Between a wrist housing of a coffee-bar robot and its plastic lid, something must keep out splashed milk and water. The housing is a 64 mm cylinder with a wall of about 2.6 mm, cut off by a plane tilted 13° from square. The closed lid leaves a gap of 2 mm over this rim, and its own lip surrounds the rim with 0.4 mm of play. Three M3 screws at 0.4 Nm close a thin lid, so the seal may push back only lightly. Lids come off for service. The arm has three such joints, which makes 6,000 pieces a year.

A thin lid on three small screws can't squeeze solid rubber evenly. Closed-cell foam gives way easily and doesn't soak up water. I take it 3 mm thick: in the 2 mm gap it is pressed by a third, which also takes up unevenness between the screws.

A cylinder cut at 13° has an elliptical rim, so the gasket is an ellipse too. Its half axes are 32 / cos 13° = 32.8 mm and 32 mm. A round ring would leave the rim's long ends partly bare. The band is 3.1 mm wide, which covers the 2.6 mm wall and reaches about 0.5 mm inside it.

The outline ends flush with the housing, and the lip's play leaves room for the foam to bulge. The piece is flat and has no screw holes, so one die cuts it from sheet. It needs no glue, because lid and rim trap it.

CAD program (build123d, mm):

```python
"""Small lid gasket."""

from math import cos, radians
from build123d import *

RETAIN = 0.02
GAP = 0.5  # between a housing and what it turns
SOCKET_WALL = 4.5
REBATE = 1
WEB = 6.5
COLLAR = 3
SPLINE_PILOT = 2
BRIM = 2
TUBE_SEAT = 7.5
TUBE_SHOULDER = 0.8
NUT_T = 1.5
GUIDE_W = 4
PLATE_T = 4
PLATE_PILOT = 1.5
WAVE_GAP = 1.5
WASHER_T = 0.5
STAR_T = 1.5
PRESSURE_T = 1
HUB_FLANGE = 1.5
HUB_FLAT = 0.8
CODE_T, READ_GAP, READ_HEAD = 2.5, 0.6, (3, 6, 2.2)
SOLENOID_D = 12
PILLAR_COLLAR = 4.2
STANDOFF = 20
STANDOFF_AF = 5
BOARD_T = 1.6
RIB_ANGLES = (90, 210, 330)
BUS_ANGLE = 0
MOTOR_ANGLE = 125
BRAKE_ANGLE = 235
WIRE_NOTCH_DEPTH = 5.5
LID_WALL = 2
GASKET_T = 3
GASKET_W = 3.1


class Size:
    """One size of joint. Heights run along its axis from the side port's centre toward the lid."""

    def __init__(self, **sizes):
        self.__dict__.update(sizes)
        self.port_d = self.d - 1
        self.rebate_d = self.port_d - 2 * REBATE
        self.socket_d = self.port_d - 2 * SOCKET_WALL
        self.collar_d = self.socket_d + 2
        self.wear_d, self.roller_d, self.disc_d, self.pcd = self.d - 4, self.d - 6, self.d - 7, self.d - 13
        self.race_d = (self.pcd + self.spline_pcd) / 2
        self.stub_d, self.magnet_bore = self.shaft_d - 1, self.shaft_d + 3
        self.code_d, self.washer_d, self.seat_d = self.slow_d + 10, self.sleeve_d + 8, self.bearing_d + RETAIN
        self.tube_bore, self.tube_body, self.track_d = self.tube_d - 2, self.tube_d + TUBE_SHOULDER, self.stub_d - 0.1
        self.rib_r, self.hub_af = self.stator_d / 2 + 4.5, self.sleeve_d - 2 * HUB_FLAT
        self.pin_r = (self.boss_d + SOLENOID_D + 1) / 2
        self.heads = {"Output": ((self.slow_d - READ_HEAD[0]) / 2, 0), "Motor": ((self.code_d - READ_HEAD[0]) / 2, 270)}  # radius and angle
        edge = self.disc_d / 2 - WIRE_NOTCH_DEPTH - self.plug_in
        self.sockets = {"J1": (self.code_d / 2 + 1.5, 180), "J2": (edge, BUS_ANGLE), "J3": (edge, MOTOR_ANGLE), "J4": (edge, BRAKE_ANGLE)}  # shaft, port, motor, brake
        self.seam_angles = [360 / self.screws * (k + 0.5) for k in range(self.screws)]
        self.spline_angles = [360 / self.screws * k for k in range(self.screws)]
        self.gear_angles = [RIB_ANGLES[0] + 360 / self.gear_screws * (k + 0.5) for k in range(self.gear_screws)]
        self.mouth = -self.end
        self.seam = self.mouth - GAP
        self.spline = self.seam + COLLAR - SPLINE_PILOT
        self.tip = self.spline - self.seal_w + GAP
        self.roller = self.spline + self.spline_w
        self.brim = self.roller + GAP + self.roller_w
        self.web = self.brim + BRIM
        self.floor = self.web + WEB
        self.front = self.floor - self.bearing_w
        self.seal = self.front - GAP - self.seal_w
        self.nose = self.seal - 2
        self.stator = self.floor + GAP + self.winding
        self.rear = self.stator + self.stack + self.winding + 1
        self.plate = self.rear + PLATE_PILOT
        self.deck = self.plate + PLATE_T
        self.board = self.deck + STANDOFF
        self.code = self.board - READ_HEAD[2] - READ_GAP - CODE_T
        self.clutch = self.code - HUB_FLANGE
        self.star = self.clutch - WASHER_T - STAR_T
        self.wave = self.star - WASHER_T - PRESSURE_T - WAVE_GAP
        self.clip_at, self.groove_w = self.wave - PRESSURE_T - self.clip_t - self.clutch, self.clip_t + 0.1  # DIN 471, under the hub's flange
        self.tube = self.spline - TUBE_SEAT
        self.guide = self.code - GUIDE_W
        self.tube_length = self.code + CODE_T + NUT_T - self.tube
        self.lid_seat = self.board + BOARD_T + self.headroom
        self.pillar = (self.lid_seat - self.deck, STANDOFF_AF + 0.2, PILLAR_COLLAR, LID_WALL)


SMALL = Size(name="Small", d=64, end=44.85, port=40, blend=4, band=7, rim=27.5, slope=13, top=45, crown=6.5,
             gear=11, pitch_d=28, spline_d=42, spline_w=6, spline_pcd=35, roller_w=8, screws=6, gear_screws=6,
             bearing="6802", shaft_d=15, bearing_d=24, bearing_w=5, ring_d=17.9, seal_d=21, seal_w=3, nose_d=25, boss_d=28,
             stator_d=38, stator_bore=25, stack=12, winding=3.5, shaft_bore=11.5, headroom=12, plug_in=6.5,
             guide_bearing="6700", tube_d=10, guide_d=15, nut_af=12, slow_d=21, cam_seal_d=20, bus_notch=13, bus_grip=2.2,
             sleeve_d=18, groove_d=17, clip_t=1.2, preload_t=0.3, clutch_t=0.18, clutch_newtons=16, clutch_free=2.3)
s = SMALL

long, short = s.d / 2 / cos(radians(s.slope)), s.d / 2
with BuildPart() as seal:
    with BuildSketch():
        Ellipse(long, short)
        Ellipse(long - GASKET_W, short - GASKET_W, mode=Mode.SUBTRACT)
    extrude(amount=GASKET_T)

result = seal.part
```
